- One sheet of the stator core in a slow wheel motor whose 30-pole magnet ring turns outside it.
- All sizes are from the axis. The magnets' inner faces lie at radius 53 mm.
- The core carries 27 coils, one to a tooth, wound in place from strands of 0.56 mm.
- Inside, two sheet-steel cups of 60.1 mm, within 0.045 either way, are pressed into the finished stack. A 6 mm round bead on them, centred at radius 28.2, keys it.
- Three sensors, 4 mm wide and 1.5 mm thick, lie at the rim between coils, 40 degrees apart, flush with the core.
- Stack length 30 mm; peak torque 18 N m; top speed 205 rpm.
- 1.2 million a year.

At 205 rpm, 15 pole pairs give only 51 Hz, so ordinary 0.5 mm M400-50A is thin enough. More than a million a year pays for a progressive die.

The rim is at radius 52.5, for an air gap of 0.5 mm. Teeth are 4.8 mm wide, and the slots reach in to radius 34, which leaves a 4 mm yoke. A tooth's flux splits both ways there, so each side needs about 2.4 mm. The 6.1 mm keyway leaves 2.75 mm, and lies behind a tooth rather than a slot.

Tooth heads hold the coils in, and the 2.2 mm slot openings still let the strands pass. At three slots, 40 degrees apart, the opening widens to 4.2 mm outside radius 51, as a pocket for a sensor. The bore is 60 mm, and the die must hold it within 0.045 either way, so the cups go in 0.1 tight at the middle of both bands, and 0.01 to 0.19 at their ends.

The part in CadQuery (millimetres):

```python
"""Lamination."""

from math import cos, radians, sin, tan
import cadquery as cq

TEETH, TOOTH_W, SLOT_OPENING = 27, 4.8, 2.2
STATOR_R, TOOTH_HEAD_R, SLOT_FLOOR_R, STATOR_BORE_R = 52.5, 50, 34, 30
SLOT_FILLET, HEAD_FILLET = 0.6, 0.3
LAMINATION_T = 0.5
CUP_KEY_D = 6
CUP_KEY_R = 28.2
CUP_KEY_PLAY = 0.1
HALL_ANGLES = (-130, -90, -50)  # three slots apart: 240 electrical degrees
HALL_BODY = (1.5, 4, 3)
HALL_R = 51
HALF_SLOT = 180 / TEETH


def flank(r):
    """The point of a slot's flank at r along its tooth; the slot lies along +x."""
    a = radians(HALF_SLOT)
    return r * cos(a) + TOOTH_W / 2 * sin(a), r * sin(a) - TOOTH_W / 2 * cos(a)


def slot_corners(hall=False):
    """A slot's outline as (x, y), from beyond the stator's rim and back."""
    floor_y = (SLOT_FLOOR_R * sin(radians(HALF_SLOT)) - TOOTH_W / 2) / cos(radians(HALF_SLOT))
    x, y = flank(TOOTH_HEAD_R)
    notch = [(HALL_R, SLOT_OPENING / 2), (HALL_R, HALL_BODY[1] / 2 + 0.1)] if hall else []
    half = [
        (SLOT_FLOOR_R, floor_y),
        (x, y),
        (x + (y - SLOT_OPENING / 2) * tan(radians(HALF_SLOT)), SLOT_OPENING / 2),
        *notch,
    ]
    half += [(STATOR_R + 0.5, half[-1][1])]
    return [(x, -y) for x, y in half[::-1]] + half


def slot_body(corners):
    return (
        cq.Workplane("XY")
        .polyline(corners)
        .close()
        .extrude(LAMINATION_T)
        # the tooth heads' corners lie between the slot's floor and the hall notch
        .edges("|Z")
        .edges(cq.selectors.BoxSelector((SLOT_FLOOR_R + 1, -10, -1), (HALL_R - 0.1, 10, 1)))
        .fillet(HEAD_FILLET)
        .edges("|Z and <X")
        .fillet(SLOT_FILLET)
    )


slot, hall_slot = slot_body(slot_corners()), slot_body(slot_corners(hall=True))

lamination = (
    cq.Workplane("XY")
    .circle(STATOR_R)
    .circle(STATOR_BORE_R)
    .extrude(LAMINATION_T)
    .polarArray(0, -90, 360, TEETH)
    .eachpoint(lambda loc: slot.val().moved(loc), combine="cut")
)
for angle in HALL_ANGLES:
    lamination = lamination.cut(hall_slot.rotate((0, 0, 0), (0, 0, 1), angle))

# keyway for the stacking mandrel, then for the cups
keyway = (
    cq.Workplane("XY")
    .center(0, CUP_KEY_R)
    .circle((CUP_KEY_D + CUP_KEY_PLAY) / 2)
    .extrude(LAMINATION_T)
)

result = lamination.cut(keyway)
```
